The left inboard elevon of a tail-sitter drone is made in two lengths. The inner one carries the control horn; this is the outer one. Datum: the joint face, at the hinge line, which slopes 5° to the span.

- Joint: the inner length has 4.3 mm holes 21 mm deep, one on the hinge line and one 60 mm behind it. Its section there has a 21.1 mm nose radius and reaches 135 mm behind the hinge.
- At the outer end the wing asks for a 20.4 mm nose radius and 124 mm behind the hinge.
- One wing lug, 253 mm out, 10 mm wide and 7 mm in radius, is bushed for a 6 x 40 mm pin. Another lug, on the inner length, locates the elevon sideways, with 0.5 mm of play each way.
- The nacelle's side stands 305 mm out, on carbon spars. The nylon wing is fixed to those spars at one point only, 583 mm inboard of the joint, and must be free to grow through 30 K.
- Swings 30° each way and passes 1.5 N m to the joint.
- The pin must go in with the elevon in place.
- Ten a year, outdoors.

The joint has to pass 1.5 N m of twist, so the section is a closed box: a 1.6 mm skin over four 2.4 mm ribs, sintered in PA12 in one piece. The end ribs give the glue its area, and bores for two 4 mm dowels, 60 mm apart, line up the halves and share the torque.

The piece is 300 mm long, which leaves 5 mm to the nacelle. From the wing's fixed point to this end there are 883 mm of nylon, which grow 883 x 0.00011 x 30 = 2.9 mm in 30 K, and the other hinge has 0.5 mm of play. That makes 3.4 mm, so 1.6 mm is left. With a piece 2 mm longer the gap would be 3 mm, and a warm elevon could rub on the nacelle. Around the lug a pocket is cut for 32° of swing each way, 2° more than needed. It leaves 1.5 mm at each side of the lug, because the other hinge locates the elevon, and nylon grows and shrinks outdoors.

The hinge pin can't come in from the end, where the nacelle stands. It drops into a slot in one flat side and is pushed along into its 6.2 mm bore, and a screw behind it keeps it there. Holes of 12 mm in the ribs let loose powder out. They don't drain rain: when the drone stands on its tail, the hollow reaches some 80 mm below them. So each of the three bays has a 3 mm hole through one side, next to its inner rib and 11.5 mm ahead of the trailing edge, where the hollow is then lowest.

CAD program (CadQuery, mm):

```python
"""Inboard elevon end left.

The origin is on the aircraft's centreline, not at the joint: the joint face lies at x = -482, and the hinge line meets it at z = 292.2.
Outward is -x and forward is +z. The piece is built right-handed, at +x, and mirrored at the end.
"""

import math
import cadquery as cq

X = cq.Vector(1, 0, 0)
Y = cq.Vector(0, 1, 0)
PILOT = 2.3


def sin(degrees):
    return math.sin(math.radians(degrees))


def cos(degrees):
    return math.cos(math.radians(degrees))


LEADING_Z = 593
TRAILING_Z = 97
TRAILING_SWEEP = 0.124
TIP_X, ROOT_HALF, TIP_HALF, EDGE_HALF = 1562, 35, 28, 1
SKIN = 1.6
RIB = 2.4
BOND = 0.3
HINGE_Z = 250
HINGE_SWEEP = 5
ELEVON_RANGE = 30
HINGE = cq.Plane((0, 0, HINGE_Z), (cos(HINGE_SWEEP), 0, sin(HINGE_SWEEP)), (-sin(HINGE_SWEEP), 0, cos(HINGE_SWEEP)))
INBOARD = (173, 782)  # the outer end stays 5 mm clear of the nacelle, toward which the nylon grows
ELEVON_SPLIT = 482  # the inboard elevon is bonded from two lengths
LUG = 738
LUG_W, LUG_R, LUG_GAP = 10, 7, 1.5  # the inner lug locates the elevon
HINGE_PIN_D, HINGE_PIN_L, HINGE_CHEEK, KEEPER_S = 6, 40, 16, 27
DOWELS_T = (0, -60)
DRAIN_D, DRAIN_T = 3, 11.5  # diameter, and distance ahead of the trailing edge


def pin(at, along, d, start, end):
    """A round bar along a line, from start to end."""
    return cq.Solid.makeCylinder(d / 2, end - start, cq.Vector(at) + along * start, along)


def block(x0, x1, y0, y1, z0, z1, plane="XY"):
    return (
        cq.Workplane(plane)
        .workplane(offset=z0)
        .moveTo((x0 + x1) / 2, (y0 + y1) / 2)
        .rect(x1 - x0, y1 - y0)
        .extrude(z1 - z0)
    )


def chord(x):
    return LEADING_Z - TRAILING_Z - TRAILING_SWEEP * x


def naca(u):
    """Half thickness of a four-digit section at u squared of its chord, 1 at the thickest."""
    return 10 * (0.2969 * u - 0.126 * u**2 - 0.3516 * u**4 + 0.2843 * u**6 - 0.1036 * u**8)


def half_thickness(x, z):
    u = math.sqrt((LEADING_Z - z) / chord(x))
    return (ROOT_HALF + (TIP_HALF - ROOT_HALF) * x / TIP_X) * naca(u) + EDGE_HALF * u * u


def hinge_z(x):
    return HINGE_Z + x * sin(HINGE_SWEEP) / cos(HINGE_SWEEP)


def nose_r(x):
    return half_thickness(x, hinge_z(x))


PIN_SLOT = HINGE_PIN_D / 2 + 0.3


def elevon_section(x, ends, wall):
    r = nose_r(ends[0]) + (nose_r(ends[1]) - nose_r(ends[0])) * (x - ends[0]) / (ends[1] - ends[0])
    z, tail = hinge_z(x), hinge_z(x) - (LEADING_Z - chord(x))
    lean = math.degrees(math.asin((r - EDGE_HALF) / tail))
    r, tail = r - wall, tail - wall / sin(lean)
    return (
        cq.Workplane("YZ", origin=(x, 0, 0))
        .moveTo(-r * cos(lean), z - r * sin(lean))
        .threePointArc((0, z + r), (r * cos(lean), z - r * sin(lean)))
        .lineTo(EDGE_HALF, z - tail)
        .lineTo(-EDGE_HALF, z - tail)
        .close()
        .val()
    )


def elevon_loft(x0, x1, wall):
    sections = [elevon_section(x, INBOARD, wall) for x in (x0, x1)]
    return cq.Workplane(obj=cq.Solid.makeLoft(sections, True))


def split_dowels():
    return [cq.Vector(ELEVON_SPLIT, 0, hinge_z(ELEVON_SPLIT) + t) for t in DOWELS_T]


def make_inboard_elevon_end_right():
    x0, x1, k = ELEVON_SPLIT, INBOARD[1], LUG
    bore, slot = HINGE_PIN_D + 0.2, HINGE_CHEEK + HINGE_PIN_L + 2
    ribs = [x0 + (x1 - x0 - RIB) * i / 3 for i in range(4)]

    room = elevon_loft(x0 + RIB, x1 - RIB, SKIN)
    for x in ribs[1:-1]:
        room = room.cut(block(x, x + RIB, -30, 30, 0, 600))
    room = room.cut(block(k - LUG_W / 2 - 5, k + LUG_W / 2 + 5, -30, 30, -LUG_R - 4, 30, HINGE))
    room = room.cut(block(k - slot - 2, k + HINGE_CHEEK + 2, -30, 30, -5.3, 30, HINGE))
    for at in split_dowels():
        room = room.cut(pin(at, X, 8, -24, 24))
    for x in [rib + RIB + 2 for rib in ribs[:-1]]:  # a drain joins each bay at its lowest corner, as the drone stands on its tail
        room = room.union(pin((x, 0, LEADING_Z - chord(x) + DRAIN_T), Y, DRAIN_D, 0, 10))

    part = elevon_loft(x0, x1, 0).cut(room)

    # each pin is dropped into a slot in the +y face and pushed home; a screw behind it keeps it
    part = part.cut(pin(HINGE.origin, HINGE.xDir, bore, k - HINGE_CHEEK - 1, k + HINGE_CHEEK))
    part = part.cut(block(k - slot, k - HINGE_CHEEK, -PIN_SLOT, 30, -PIN_SLOT, PIN_SLOT, HINGE))
    keeper = HINGE.toWorldCoords((k - KEEPER_S, -PIN_SLOT, 0))
    part = part.cut(pin(keeper, HINGE.yDir * -1, PILOT, 0, 10.5))

    # room for each lug to swing
    a, b, r = k - LUG_W / 2 - LUG_GAP, k + LUG_W / 2 + LUG_GAP, LUG_R + 1
    part = part.cut(pin(HINGE.origin, HINGE.xDir, 2 * r + 1, a, b))
    for turn in (-1, 0, 1):
        swing = block(a, b, -r, r, 0, 30, HINGE)
        part = part.cut(swing.rotate(HINGE.origin, HINGE.origin + HINGE.xDir, turn * (ELEVON_RANGE + 2)))

    for x in ribs:  # holes that let loose powder out
        part = part.cut(pin((x, 0, hinge_z(x) - 30), X, 12, -0.5, RIB + 0.5))
    for at in split_dowels():
        part = part.cut(pin(at, X, 4 + BOND, -21, 21))
    return cq.Workplane(obj=max(part.solids().vals(), key=lambda solid: solid.Volume()))


result = make_inboard_elevon_end_right().mirror("YZ")
```
